An air slide's carriage is slowed by an absorber and then needs a firm, adjustable end point. This part provides it.

- It sits in an M14 x 1.5 hole right through a 16.5 mm end plate.
- At full stroke it stops the carriage's flat aluminium end face 1 mm short of the plate.
- The user must be able to move that point at least 5 mm further in, from outside, and lock it with an M14 x 1.5 lock nut, 6 mm thick.
- Air presses the carriage on it with up to 344 N at each stroke.
- 2,000 a year.

A fully threaded bolt needs no head: it turns in from outside and the nut locks it anywhere. Its length is 1 mm to the carriage, 16.5 mm of plate and 12.5 mm outside, 30 mm in all. Screwed in by 6 mm, it still stands 0.5 mm beyond its nut, which covers the 5 mm asked for.

An 8 mm hexagon socket, 6 mm deep, takes a key while a spanner holds the nut. The drilling under it goes to 8 mm to give the broach's chips room.

The 1.1 mm chamfer leaves a contact face of 11.8 mm, so 344 N presses on the aluminium at about 3 MPa. I turn it from 42CrMo4 and harden it, because the face and the socket see repeated use, then plate it against rust.

The part in CadQuery (millimetres):

```python
"""Near stop bolt: z = 0 is the end that the carriage meets, and z runs outward through the plate to the socket."""

import math

import cadquery as cq

PORT_T = 16.5
END_GAP = 1  # carriage to plate, on the stop bolt
STOP_M = 14
BOLT_OUT, SOCKET_AF, SOCKET_DEPTH, SOCKET_DRILLED, SOCKET_LEAD = 12.5, 8, 6, 8, 0.8
NEAR_BOLT_L = BOLT_OUT + PORT_T + END_GAP
BOLT_CHAMFER = 1.1


def hexagon(af, z):
    return cq.Workplane("XY", origin=(0, 0, z)).polygon(6, af / math.cos(math.pi / 6))


length = NEAR_BOLT_L

bolt = (
    cq.Workplane("XY")
    .circle(STOP_M / 2)
    .extrude(length)
    .edges("%CIRCLE")
    .chamfer(BOLT_CHAMFER)
    .faces(">Z")
    .workplane()
    .cskHole(SOCKET_AF, SOCKET_AF + 2 * SOCKET_LEAD, 90, depth=SOCKET_DRILLED)
    .cut(hexagon(SOCKET_AF, length).extrude(-SOCKET_DEPTH))
)

result = bolt
```
